Inside a robot's hollow wrist, this shaft carries the drive from a belt pulley to a bevel gear. Heights are from the shaft's end face, which bears on the gear's 0.38 mm shim. The gear has a pocket 32 mm across and 4.5 deep, shim included, and four M3 screws on a 26.5 mm circle, which enter from its toothed side. Two ball bearings, 10 × 19 × 5 mm, start at 5.6 and 35.6, with a loose spacer between their inner rings. The pulley, bored 8 mm with a 2 mm keyway, sits from 40.6 to 57.8 on the upper bearing's inner ring, and its belt pulls with 90 N at height 54. Peak torque is 0.7 N m. Pulley, rings and spacer have to be clamped together from the pulley's end. 1,500 a year.

The shaft is turned from C45, with all seats and the flange in one chucking, so gear and bearings share one axis.

From the gear's end it starts with a flange 31.97 mm across and 4 mm thick, which centres the gear and fits inside its pocket. Four M3 threads go right through it. A 12.5 mm collar then stops the first bearing by its inner ring only. The 10 mm seat runs through both bearings, and the end drops to 8 mm for the pulley.

The end is 57.1 mm high, just short of the pulley's top. An M3 screw in it, with a washer, therefore presses on the pulley and clamps the stack against the collar.

At the step to 8 mm the belt bends the shaft with 90 × 14 = 1,260 N mm; over 50 mm³ that is 25 MPa. A 2 × 10 mm keyseat, 1.2 mm deep, carries the torque: 0.7 / 0.004 = 175 N.

The model, in build123d:

```python
"""Wrist shaft, with the pulley's end up. The end face that bears on the shim, from which heights are given, lies at z = -29.62."""

import math
from collections import namedtuple
from build123d import *

PITCH = {2.5: 0.45, 3: 0.5, 4: 0.7, 5: 0.8, 8: 1.25, 12: 1.75, 20: 1}
LEAD_IN = 0.5
PILOT_PLAY = 0.03
Holes = namedtuple("Holes", "plane points d depth kind")  # kind: drill, flat, sink, ream, tap, or tap through


def circle(pcd, count, start=0):
    return [polar(pcd / 2, start + 360 * k / count) for k in range(count)]


def polar(radius, angle):
    return radius * math.cos(math.radians(angle)), radius * math.sin(math.radians(angle))


def plane(origin, x_dir, z_dir):
    return Plane(origin=origin, x_dir=x_dir, z_dir=z_dir)


X = Vector(1, 0, 0)
Z = Vector(0, 0, 1)
Reducer = namedtuple("Reducer", "od ring_pcd ring_screws ring_t seat pilot pilot_h hub hub_pcd hub_pilot shaft shaft_pcd shaft_end bore screw wall ring_bolt hub_bolt")
SIZE_17 = Reducer(80, 74, 8, 10, 21, 60, 4, 62, 52, 40, 32, 26.5, 11, 17, 3, 7, 16, 12)
SHAFT_SCREWS = 4
J6_BELT_LEVEL = 24.5
MITRE_SEAT = 28
GEAR_SHIM = 0.38  # or 0.3 or 0.46, as the contact pattern asks
WRIST_BEARING = (10, 19, 5)
WRIST_SHAFT_END_D, WRIST_SHAFT_FLANGE_T, WRIST_SHAFT_COLLAR = 8, 4, 12.5
KEY_W, KEY_L, KEY_DEPTH = 2, 10, 1.2  # DIN 6885
J5_HUB_Y = 58


def turned(profile, at=Plane.XY, mode=Mode.ADD):
    """A profile of radii and heights, revolved about the plane's normal."""
    outline = Wire.make_polygon([at.from_local_coords((r, 0, z)) for r, z in profile])
    revolve(Face(outline), Axis(at.origin, at.z_dir), mode=mode)


def drill(*groups):
    """Holes below their plane. A blind thread's core hole goes four pitches deeper, a reamed hole's a millimetre."""
    tools = []
    for at, points, d, depth, kind in groups:
        profile = [(d / 2, 0), (d / 2, -depth)]
        if kind == "tap":
            profile += [((d - PITCH[d]) / 2, -depth), ((d - PITCH[d]) / 2, -depth - 4 * PITCH[d])]
        if kind == "ream":
            profile += [(d / 2 - 0.1, -depth), (d / 2 - 0.1, -depth - 1), (0.3, -depth - 1 - 0.17 * d)]
        if kind == "sink":
            profile = [(d, 0), (d / 2, -d / 2), (d / 2, -depth)]
        outline = Wire.make_polygon([(r, 0, z) for r, z in [(0, 0), *profile, (0, profile[-1][1])]])
        tool = Solid.revolve(Face(outline), 360, Axis.Z)
        tools += [tool.moved(at.location * Pos(*point[:2]) * Rot(0, 0, 20)) for point in points]
    add(tools, mode=Mode.SUBTRACT)


BEARING_LEVELS = (1 - SIZE_17.seat - SIZE_17.pilot_h, SIZE_17.shaft_end - WRIST_BEARING[2])
SHAFT_FOOT, SHAFT_TOP = MITRE_SEAT + GEAR_SHIM - J5_HUB_Y, J6_BELT_LEVEL + 3
KEY_SEAT = plane((WRIST_SHAFT_END_D / 2 - KEY_DEPTH, 0, SIZE_17.shaft_end + 1 + KEY_L / 2), Z, X)
WRIST_SHAFT = [
    (WRIST_SHAFT_END_D / 2 - LEAD_IN, SHAFT_TOP), (WRIST_SHAFT_END_D / 2 - 0.01, SHAFT_TOP - LEAD_IN), (WRIST_SHAFT_END_D / 2 - 0.01, SIZE_17.shaft_end - 0.5),
    (WRIST_BEARING[0] / 2 - 0.3, SIZE_17.shaft_end - 0.5), (WRIST_BEARING[0] / 2, SIZE_17.shaft_end - 0.8), (WRIST_BEARING[0] / 2, BEARING_LEVELS[0]),
    (WRIST_SHAFT_COLLAR / 2, BEARING_LEVELS[0]), (WRIST_SHAFT_COLLAR / 2, SHAFT_FOOT + WRIST_SHAFT_FLANGE_T),
    ((SIZE_17.shaft - PILOT_PLAY) / 2, SHAFT_FOOT + WRIST_SHAFT_FLANGE_T), ((SIZE_17.shaft - PILOT_PLAY) / 2, SHAFT_FOOT)]
GEAR_SCREWS = circle(SIZE_17.shaft_pcd, SHAFT_SCREWS, 45)
WRIST_SHAFT_HOLES = [Holes(Plane.XY.offset(SHAFT_TOP), [(0, 0)], 3, 8, "tap"), Holes(plane((0, 0, SHAFT_FOOT), X, -Z), GEAR_SCREWS, 3, WRIST_SHAFT_FLANGE_T, "tap through")]

with BuildPart() as shaft:
    turned([(0, SHAFT_TOP), *WRIST_SHAFT, (0, SHAFT_FOOT)])
    with BuildSketch(KEY_SEAT):
        SlotOverall(KEY_L, KEY_W)
    extrude(amount=KEY_W, mode=Mode.SUBTRACT)
    drill(*WRIST_SHAFT_HOLES)

result = shaft.part
```
